Please design the upper half of a small sealed float for a pool cleaner. The lower half exists: a PP half capsule lying on its side, 50 mm wide and 87 mm long at the rim, with 2 mm walls. From its rim a tongue rises 2 mm, measuring 48 × 85 mm outside and 46 × 83 mm inside. The closed float should displace at least 125 ml, of which the lower half gives 69 ml.

It works down to 1.5 m, in sun and chlorine, between 0 and 50 °C, and gets knocked against steps. If it ever takes in water it's scrap, and nobody needs to open it. We need 30,000 a year.

A sealed part that is never opened can be welded, so it takes the lower half's material, PP, and is joined ultrasonically all round.

The shape is the other half of the capsule, 25 mm high with round ends. That brings the float to 138 ml and leaves no flat face to dent. Water at 1.5 m presses with 15 kPa, which gives only 0.015 × 25 / 2 = 0.2 MPa in a 2 mm wall; knocks and moulding ask for that thickness more than the depth does.

Inside the rim a step 2 mm deep, 48.1 mm wide once welded, takes the tongue. It is moulded 2.6 mm deep and, beyond a short lead-in, 47.4 mm wide, 0.3 mm a side tighter than the tongue. That land melts to make the weld along the tongue's side, and the extra 0.6 mm above the tongue takes the melt, so that the rims can close. A lip just under 1 mm thick covers it, flush with the lower half. The mould parts at the rim.

CAD program (FreeCAD, mm):

```python
"""Float top."""

import math

import FreeCAD as App
import Part
from FreeCAD import Vector

FLOAT_R = 25
FLOAT_STRAIGHT = 37
FLOAT_WALL = 2
FLOAT_STEP = 2


def float_half(side):
    """The upper (1) or lower (-1) half of the capsule."""
    solids = []
    y = FLOAT_STRAIGHT / 2
    for radius in (FLOAT_R, FLOAT_R - FLOAT_WALL):
        d = radius * math.sqrt(0.5)
        bottom = Vector(0, -y - radius, 0)
        top = Vector(0, y + radius, 0)
        profile = Part.Wire([
            Part.Arc(bottom, Vector(d, -y - d, 0), Vector(radius, -y, 0)).toShape(),
            Part.LineSegment(Vector(radius, -y, 0), Vector(radius, y, 0)).toShape(),
            Part.Arc(Vector(radius, y, 0), Vector(d, y + d, 0), top).toShape(),
            Part.LineSegment(top, bottom).toShape(),
        ])
        solids.append(Part.Face(profile).revolve(Vector(0, 0, 0), Vector(0, -side, 0), 180))
    outer, inner = solids
    return outer.cut(inner)


part = float_half(1)

# Step for the weld
r = (2 * FLOAT_R - FLOAT_WALL + 0.1) / 2
y = FLOAT_STRAIGHT / 2
slot = Part.Wire([
    Part.LineSegment(Vector(r, -y, 0), Vector(r, y, 0)).toShape(),
    Part.Arc(Vector(r, y, 0), Vector(0, y + r, 0), Vector(-r, y, 0)).toShape(),
    Part.LineSegment(Vector(-r, y, 0), Vector(-r, -y, 0)).toShape(),
    Part.Arc(Vector(-r, -y, 0), Vector(0, -y - r, 0), Vector(r, -y, 0)).toShape(),
])
part = part.cut(Part.Face(slot).extrude(Vector(0, 0, FLOAT_STEP)))

result = part.removeSplitter()
Part.show(result)
```
